We need the link between a prosthetic shin tube and the module above it. The tube is 30 mm in diameter with a 2.35 mm wall. It comes up from below, is cut to suit the wearer's height, and must be free to turn for toe-out until it is locked with one hexagon key.

The module above has a standard seat and four M8 set screws. It needs a dome of 25 mm radius, whose centre is our datum, and above it a pyramid 17 mm across at 34 mm, narrowing downward at 14 degrees a side. The seat reaches down to 18 mm and tilts 7 degrees any way. The sleeve at the tube's lower end stops 20 mm below the datum.

Loads are 1100 N down, 155 N m of bending and 15 N m of twist, with the first two doubled at proof. The wearer's weight must not depend on friction. Trousers cover it; sweat gets in. 200 a year.

Dome, pyramid and collar are one piece, which leaves no joint between them to work loose. It is turned from stainless 420 bar; collar, flanks, screw hole and slit are milled, and the part is hardened to 34 HRC and polished. The narrow place is the 13 mm neck under the pyramid, estimated at 240 MPa in walking.

The tube stands on a floor 14 mm above the datum, so weight passes by contact. Friction has to hold the twist, 15 N m / 0.015 m = 1000 N at the tube's surface, and the pull of the foot when the leg swings, which is far less. The bore is 30.15 mm and the collar 34.5 mm outside, a 2.2 mm wall thin enough to close. One M5 screw through a lug at the rear pulls it shut: 9 N m / (0.2 × 0.005 m) = 9 kN. The screw must be of class 12.9: on its 14.2 mm² this is 634 MPa, more than class 8.8 or common stainless screws bear. Such steel rusts in sweat, so the screw is bought with a zinc-flake coating, which does not embrittle it as electroplating can.

The 1.6 mm slit is made with a 40 mm saw from the lug side, so it cuts only the rear wall and runs out below the dome. On its way up the saw's axis passes 5.7 mm from the lug, so it needs a shank of 10 mm at most; the flanges of a common arbor would strike the lug. The collar ends 17.5 mm below the datum. The dome is drilled out to 25 mm for lightness.

The model, in build123d:

```python
"""Tube clamp."""

import math
from collections import namedtuple
from build123d import *

To = namedtuple("To", "x y r")
Blend = namedtuple("Blend", "x y r")
DOME_R, DOME_TOP = 25, 23  # the dome carries the whole seat at full tilt
PYRAMID_TOP, PYRAMID_W, PYRAMID_D, PYRAMID_NECK_D, PYRAMID_NECK_TOP, PYRAMID_CONE_TOP = 34, 17, 20, 13, 26.4, 29.9  # the flanks run out in the cone, and leave no notch in the neck
FLANK, FLANK_FOOT = 14, 26  # the flanks' slope is that of the 76 degree dovetail cutter
ALIGN_ANGLES = (0, 90, 180, 270)
FLANK_FOOT_HALF = PYRAMID_W / 2 - (PYRAMID_TOP - FLANK_FOOT) * math.tan(math.radians(FLANK))


def dome_r(z):
    return math.sqrt(DOME_R ** 2 - z ** 2)


DOME = To(dome_r(DOME_TOP), DOME_TOP, DOME_R)
PYRAMID = [Blend(PYRAMID_NECK_D / 2, DOME_TOP, 2), Blend(PYRAMID_NECK_D / 2, PYRAMID_NECK_TOP, 1), (PYRAMID_D / 2, PYRAMID_CONE_TOP), (PYRAMID_D / 2, PYRAMID_TOP - 0.5), (PYRAMID_D / 2 - 0.5, PYRAMID_TOP)]
CLAMP_D, CLAMP_BORE, CLAMP_RIM_D, CLAMP_END, CLAMP_FLOOR, CLAMP_RIM_Z, BAND_TOP = 34.5, 30.15, 39, -17.5, 14, 15.6, 2
LUG_R, LUG_HALF = 27, 7  # reach of the lug, and its half width there
CLAMP_OUT = [(17, CLAMP_END), Blend(23, -16, 5), Blend(LUG_R + 1.4, -8.5, 5), Blend(24, -2, 5), Blend(CLAMP_D / 2, BAND_TOP, 1), Blend(CLAMP_D / 2, 8, 10), (CLAMP_RIM_D / 2, 14), (dome_r(CLAMP_RIM_Z), CLAMP_RIM_Z), DOME, *PYRAMID]
HOLLOW_D, HOLLOW_TOP = 25, 15.5  # the dome is drilled out for lightness
CLAMP_IN = [(CLAMP_BORE / 2 + 0.6, CLAMP_END), (CLAMP_BORE / 2, CLAMP_END + 0.6), (CLAMP_BORE / 2, CLAMP_FLOOR), (HOLLOW_D / 2, CLAMP_FLOOR), (HOLLOW_D / 2, HOLLOW_TOP),
            (0, HOLLOW_TOP + HOLLOW_D / 2 * math.tan(math.radians(20)))]
CLAMP_SCREW_X, CLAMP_SCREW_Z, CLAMP_SEAT_Y, CLAMP_SCREW_D, CLAMP_HOLE_D, CLAMP_HEAD_HOLE_D = -20, -8.5, -6, 5, 5.5, 9
CLAMP_SLIT_W, CLAMP_SAW_D, CLAMP_SAW_X, CLAMP_SAW_Z = 1.6, 40, -33, -5


def resolved(points):
    """An outline as (x, y, r): each point is reached by a line (r = 0) or by an arc."""
    out = []
    for k, p in enumerate(points):
        if isinstance(p, Blend):
            at = Vector(p.x, p.y)
            before, after = (at - Vector(*points[k - 1][:2])).normalized(), (Vector(*points[(k + 1) % len(points)][:2]) - at).normalized()
            turn = math.atan2(before.cross(after).Z, before.dot(after))
            a, b = at - before * (p.r * math.tan(abs(turn) / 2)), at + after * (p.r * math.tan(abs(turn) / 2))
            out += [(a.X, a.Y, 0), (b.X, b.Y, math.copysign(p.r, turn))]
        else:
            out.append((p[0], p[1], p[2] if len(p) > 2 else 0))
    return out


def backward(points):
    path = resolved(points)
    return [To(x, y, -r) for (x, y, _), r in zip(path[::-1], [0] + [p[2] for p in path[:0:-1]])]


def outline(points, plane=Plane.XZ):
    """The sketch that an outline encloses."""
    path, edges = resolved(points), []
    for (x0, y0, _), (x1, y1, r) in zip(path[-1:] + path, path):
        a, b = Vector(x0, y0), Vector(x1, y1)
        if (b - a).length > 1e-6:
            bulge = math.copysign(abs(r) - math.sqrt(max(r * r - (b - a).length ** 2 / 4, 0)), r)
            edges.append(Edge.make_three_point_arc(a, (a + b) / 2 + Vector(y1 - y0, x0 - x1).normalized() * bulge, b) if r else Edge.make_line(a, b))
    return plane * Face(Wire(edges))


def half_section(outside, inside=None):
    """The sketch of a turned piece: radius and height of its outside and its bore, both from the bottom up."""
    if not inside:
        return outline([*outside, (0, outside[-1][1]), (0, outside[0][1])])
    return outline([*outside, *[(0, outside[-1][1])] * (not inside[-1][0]), *backward(inside), *[(0, outside[0][1])] * (not inside[0][0])])


def polar(r, angle):
    return r * math.cos(math.radians(angle)), r * math.sin(math.radians(angle))


def pyramid_flank(angle):
    """What the cutter takes from one side of a pyramid."""
    return outline([(FLANK_FOOT_HALF, FLANK_FOOT), (PYRAMID_D, FLANK_FOOT), (PYRAMID_D, PYRAMID_TOP), (PYRAMID_W / 2, PYRAMID_TOP)], Plane.XZ.rotated((0, 0, angle)))


def clamp_band(extra=0):
    """The collar and its lug from above."""
    r, corner = CLAMP_D / 2 + extra, (-LUG_R - 1, LUG_HALF)
    angle = math.degrees(math.atan2(corner[1], corner[0]) - math.acos(r / math.hypot(*corner)))
    return [corner, (corner[0], -corner[1]), polar(r, -angle), To(r, 0, r), To(*polar(r, angle), r)]


across = Plane((CLAMP_SCREW_X, CLAMP_SEAT_Y, CLAMP_SCREW_Z), z_dir=(0, -1, 0))
with BuildPart() as clamp:
    revolve(half_section(CLAMP_OUT, CLAMP_IN), Axis.Z)
    with BuildSketch(Plane.XY.offset(CLAMP_END)):
        Circle(LUG_R + 3)
        add(outline(clamp_band(), Plane.XY), mode=Mode.SUBTRACT)
    extrude(amount=BAND_TOP + 2 - CLAMP_END, mode=Mode.SUBTRACT)
    for angle in ALIGN_ANGLES:
        extrude(pyramid_flank(angle), PYRAMID_D, both=True, mode=Mode.SUBTRACT)
    for d, depth in ((CLAMP_HEAD_HOLE_D, CLAMP_D / 2), (CLAMP_HOLE_D, CLAMP_SEAT_Y), (CLAMP_SCREW_D, -CLAMP_D)):
        with BuildSketch(across):
            Circle(d / 2)
        extrude(amount=depth, mode=Mode.SUBTRACT)
    with BuildSketch(Plane.XZ):
        SlotCenterPoint((CLAMP_SAW_X, CLAMP_END - CLAMP_SAW_D / 2), (CLAMP_SAW_X, CLAMP_SAW_Z), CLAMP_SAW_D)
    extrude(amount=CLAMP_SLIT_W / 2, both=True, mode=Mode.SUBTRACT)

result = clamp.part
```
